Design the hub that carries an undriven, steered wheel of an outdoor delivery robot on a fixed axle. All positions run inboard from the face on which the wheel sits. Two sealed 6204 bearings with C3 play (20 x 47 x 14) lie at 0 to 14 and 41.5 to 55.5 mm, with a 27.5 mm spacer between their inner rings. A 28 x 47 x 7 shaft seal sits at 56.5 to 63.5 mm, and the steering knuckle begins at 67.5 mm. The wheel has a 52.2 mm centring recess, 4 mm deep, and five M8 screws on a 66 mm circle that reach 17 mm past the face. Its tyre's middle is 30 mm inboard, with a radius of 200 mm. It carries 385 N, three times that in a bump, and 308 N sideways at the ground in a skid. Temperatures run from -25 to +55 C, in mud and water. We need 200 a year.

Everything that matters here is concentric, so the hub is turned from 6061-T6 bar, and the five M8 holes are then drilled and tapped in a jig. The tyre's middle falls between the bearings, so both share the weight. A skid adds 308 x 200 / 41.5 = 1.5 kN to each.

The outer rings turn with the hub and would creep in a loose seat. The seats are 0.03 mm tighter than the rings. Aluminium grows about 0.018 mm more than steel by 55 C, which still leaves 0.012 mm of grip at these sizes. But P7 lets a seat be 46.983 mm, and a ring may be 46.989 mm: that pair starts with 0.006 mm of grip and is 0.012 mm loose at 55 C. So the rings must also be set in with bearing-retaining compound. A 42 mm bore between them leaves shoulders exactly 27.5 mm apart, to match the spacer.

The 84 mm flange is 24 mm deep, for holes 20 mm deep. Behind it the body narrows to 64 mm, with 8.5 mm of wall round the inner bearing. A 52 mm spigot, 3 mm high, centres the wheel.

CAD program (FreeCAD, mm):

```python
"""Front hub. The wheel's face is at z = 0 and inboard is -z; HUB_FACE, HUB_BACK and INNER_BEARING_X are measured outward from the robot's middle."""

import math
import FreeCAD as App
import Part
from FreeCAD import Vector

TRACK = 635
SPOKES = 5
RIM_FACE = 30
RIM_PILOT = 52
WHEEL_PCD = 66
HUB_D, HUB_WAIST, HUB_FACE = 84, 64, TRACK / 2 + RIM_FACE
HUB_BEARING = (20, 47, 14)
RING_GRIP = 0.03  # by which a seat in aluminium is tighter than its bearing (P7); at these sizes 0.012 of it is left at 55 C
HUB_BACK = 284
INNER_BEARING_X = 292


def turned(profile):
    """A body of revolution about z through (radius, z) corners."""
    points = [Vector(r, 0, z) for r, z in profile]
    section = Part.Face(Part.makePolygon(points + points[:1]))
    return section.revolve(Vector(0, 0, 0), Vector(0, 0, 1), 360)


def drilled(d, depth, *places):
    """What a drill takes away: so deep, against the z axis, from each place."""
    return [Part.makeCylinder(d / 2, depth, place, Vector(0, 0, -1)) for place in places]


def circle_of(count, pcd):
    return [(pcd / 2 * math.cos(a), pcd / 2 * math.sin(a)) for a in (math.radians(360 / count * k) for k in range(count))]


def hub(inside, back):
    """A wheel hub about z, with the wheel's face at 0: the corners of its bore from the back, and of its outside at the back."""
    r, pilot = HUB_D / 2, RIM_PILOT / 2
    body = turned([*inside, (pilot - 0.5, 3), (pilot, 2.5), (pilot, 0), (r - 1, 0), (r, -1), *back])
    return body.cut(drilled(8, 20, *[Vector(x, y, 0) for x, y in circle_of(SPOKES, WHEEL_PCD)]))


seat, back, inner, outer = (HUB_BEARING[1] - RING_GRIP) / 2, HUB_BACK - HUB_FACE, INNER_BEARING_X + HUB_BEARING[2] - HUB_FACE, -HUB_BEARING[2]

result = hub(
    [(seat + 0.5, back), (seat, back + 1), (seat, inner), (21, inner), (21, outer), (seat, outer), (seat, 2.5), (seat + 0.5, 3)],
    [(HUB_D / 2, -24), (HUB_WAIST / 2, -30), (HUB_WAIST / 2, back + 1), (HUB_WAIST / 2 - 1, back)],
)
Part.show(result)
```
